Where two links of a robot arm turn against each other there is an open seam, 4.2 mm wide and 116 mm across. It must keep out dust and fingertips. A rubber ring, held by one side, will fill most of it. We need the running face between that rubber and the other side, an anodised aluminium flange.

The flange's back is zero. At its edge it has a step 0.5 mm deep, from radius 56.2 mm out to 58 mm, and your part runs in there. The rubber ring grips your part at a radius of 56.8 mm, from 0.4 to 1.8 mm above zero, and presses it down with about 28 N. A nib on the rubber, 1.5 mm wide, is there to take your part round with it.

The seam turns at up to 180°/s, a full turn each way, and can't be greased. Your part goes on after both links are joined, over the full 116 mm. We need 4,500 a year.

Dry running on anodised aluminium calls for PTFE. The speed is low, 3.14 rad/s x 0.057 m = 0.18 m/s, and 28 N on the foot's ring of about 470 mm² is only 0.06 MPa.

The ring has to pass over the 116 mm flange after assembly, yet sit in a step that is smaller. So I turn it from tube and slit it once. It is opened, slipped over and closes again. The slit is 1.5 mm wide, and the rubber's nib fills it, which stops the leak and drives the ring.

The section is an L. The foot, 1.5 mm wide and 0.9 mm high, runs in the step with 0.1 mm of play round the inner shoulder, and stays 0.2 mm inside the flange's edge. A collar 0.5 mm thick rises to 1.6 mm, and the rubber ring grips it.

CAD program (build123d, mm):

```python
"""Large sliding ring."""

from build123d import *

SHORT_POST = 8
TALL_POST = 16
BOARD, SHEET, BRACKET = 1.6, 1.5, 2
PRELOAD, PLATE_LIP = 1, 1.5  # fitted height of a wave spring, and the lip behind it
STAR_LIFT, WASHER, STAR, CLUTCH_SPRING = 0.5, 1.5, 1.5, 2
STAR_CLEAR = (0.7, 0.5)
PIN_STEM = 4
MAGNET_RING = 3
HEAD_HEIGHT = 2.5
HEAD_GAP, RING_SHIM = 0.5, 1  # the shim is chosen from 0.1 to 2 by a depth gauge laid on the tall posts, and sets the gap within 0.1
BUSH_WALL = 1.5


class Module:
    """Sizes of a joint. Its origin is where its axis meets that of its side port; the output looks to -Z, the port to +X."""

    def __init__(self, **sizes):
        vars(self).update(sizes)
        s = self
        s.port_r = s.r - s.port_step
        s.face = -s.out  # mating face of the output flange
        s.end = s.face + s.rim + s.gap  # where the housing begins
        s.spline = s.face + s.spline_lift  # face of the rigid spline
        s.brim = s.spline + s.gear_length
        s.cam_low, s.cam_top = s.spline + 1 + s.cam_recess[1], s.spline + s.spline_width + s.cam_recess[1]  # hub of the wave generator
        s.nose = s.face - s.pilot_length - s.nose_length  # end of the flange's hub
        s.front = s.brim + s.seal[2] + 1  # underside of the front motor bearing
        s.hub_top = s.front + s.bearing[2]
        s.bulkhead_top = s.brim + s.bulkhead
        s.deck = s.sleeve_top + 6  # top of the bearing plate
        s.rear = s.deck - PLATE_LIP - PRELOAD - s.bearing[2]
        s.star_z = s.deck + STAR_LIFT + WASHER
        s.hub_z = s.star_z + STAR + WASHER + CLUTCH_SPRING
        s.board_z = s.deck + SHORT_POST
        s.board_top = s.board_z + BOARD
        s.thread_start, s.thread_end = s.hub_z - 0.8, s.board_top + 0.6
        s.set_screw_z, s.shaft_end, s.tube_bearing_z, s.disc_z = (s.board_top + up for up in (2.6, 4, 4.5, BRACKET + 4.6))
        s.ring_bore, s.disc_bore = s.tube_bearing[0] - 1, s.tube_bearing[1] + 2.5
        s.cover_z = s.board_top + TALL_POST
        s.ring_z = s.cover_z - HEAD_HEIGHT - HEAD_GAP - MAGNET_RING - RING_SHIM  # the cable tube's shoulder
        s.bush_seat = s.ring_bore + 2 * BUSH_WALL
        s.seat = s.cover_z + SHEET + SHORT_POST  # where the lid rests on its posts
        s.wall_r, s.sleeve_r = s.r - s.wall, s.stator_r + s.wall
        s.board_r = s.wall_r - 1
        s.pin_r = s.star_r + PIN_STEM / 2 + STAR_CLEAR[0]
        s.gear_bolts, s.spline_bolts = ([first + 360 / count * k for k in range(count)] for count, first in (s.gear_pattern, s.spline_pattern))
        s.bolts = [360 / (s.count + 2) * k for k in range(1, s.count + 2) if 2 * k != s.count + 2]  # none at the grease screw or the guide pin


LARGE = Module(
    name="Large", r=58, port_step=0.5, out=65.2, port=70.5, blend=(4, 30), lid_z=40.5,
    lid_corner=(55.5, 64.5, 3), lid_crown=(22, 68.5, 1), post_r=49, posts=(40, 140, 220, 320),  # radius, height, tilt
    screw=4, count=10, bolt_r=51, twist=12, keyhole=9.6, rim=2.5, gap=4.2, thread=9.2,
    wall=3.5, pilot_r=46, pilot_length=7, nose_length=4, port_ring=13.5, ribs=(45, 90, 180, 270, 315),
    gear_size=25, gear_r=55, gear_bolt_r=51, gear_ring=22, spline_r=42.5, spline_bolt_r=38.5, spline_width=11, mesh_r=31, gear_length=34, spline_lift=0.7,
    gear_pattern=(12, 22.5), spline_pattern=(16, 11.25), tube_bearing=(15, 21, 4), tube_race=16.6, brake_flats=21, wire_hole=8, trumpet=3.6,
    gear_screw=30, bulkhead=9, web=5, bearing=(25, 37, 7), race=28.8, seal=(24, 32, 4), nose_seal=(20, 28, 4),
    stator_r=42.5, rotor_r=24.5, stack=(-15, 7), winding=6, sleeve_top=18, plate_r=48.5, plate_screws=(90, 180, 270), flat=45,
    shaft_bore=17.5, cam_seat=22, shoulder=28, collar=33, rotor_seat=30, brake_seat=23, nut=(22, 26), hub_seat=20.5, tube=(16, 12),
    cam_flats=20.5, cam_recess=(32, 3), clip=(1.2, 2.8, 4.2), clip_groove=(21, 1.3),  # DIN 471: thickness, width, lug
    star_r=30, washer_r=17, hub_r=15, disc_r=25.5, ring_r=15, reader=270, cover_r=36, cover_flat=31,
    power_pins=("GND", "+48V"), power_rise=28,  # XT30; the wires arch so high over the board
    plugs=dict(J1=(35, -12, 90), J2=(38.5, 0.5, 90), J3=(38.5, 14, 90), J4=(38.5, -22.5, 90), J5=(22, -40, 0), J6=(-20, -43, 0), J7=(-44, 12, 90), J8=(-6, 44, 0)))


def chamfered(points):
    """The corners of a closed outline; a third number is that corner's chamfer."""
    out = []
    for before, p, after in zip(points[-1:] + points, points, points[1:] + points[:1]):
        corner = Vector(p[:2])
        out += [corner + (Vector(q[:2]) - corner).normalized() * p[2] for q in (before, after)] if len(p) > 2 else [corner]
    return [(p.X, p.Y) for p in out]


def section(points, plane=Plane.XZ, rounds=()):
    """Half section (radius, height) of a round body; rounds: (radius, height, fillet) of corners to round."""
    face = Face(Wire.make_polygon(chamfered(points)))
    for r, z, radius in rounds:
        face = face.fillet_2d(radius, [face.vertices().sort_by_distance((r, z, 0))[0]])
    return plane.location * face


def annulus(inner, outer, low, high):
    return section([(inner, low), (outer, low), (outer, high), (inner, high)])


def block(x, y, z, mode=Mode.ADD):
    with Locations((min(x), min(y), min(z))):
        Box(*(abs(b - a) for a, b in (x, y, z)), align=Align.MIN, mode=mode)


TRACK, TRACK_PLAY = (1.8, 0.5), 0.1  # width and depth of the step on an output flange that the sliding ring runs in
SLIDING_FOOT, SLIDING_COLLAR, SLIT = 0.4, (0.5, 1.6), 1.5  # heights over the flange's back, and the collar's wall; the ring is opened to pass over its flange


def sliding_ring_blank(s):
    inner = s.r - TRACK[0] + TRACK_PLAY
    return [(inner, -TRACK[1], 0.2), (s.r - 0.2, -TRACK[1]), (s.r - 0.2, SLIDING_COLLAR[1]), (inner, SLIDING_COLLAR[1])]


def collar_r(s):
    return s.r - TRACK[0] + TRACK_PLAY + SLIDING_COLLAR[0]


s = LARGE

with BuildPart() as part:
    revolve(section(sliding_ring_blank(s)), Axis.Z)
    revolve(annulus(collar_r(s), s.r, SLIDING_FOOT, s.gap), Axis.Z, mode=Mode.SUBTRACT)
    block((0, -s.r), (-SLIT / 2, SLIT / 2), (-s.gap, s.gap), Mode.SUBTRACT)

result = part.part
```
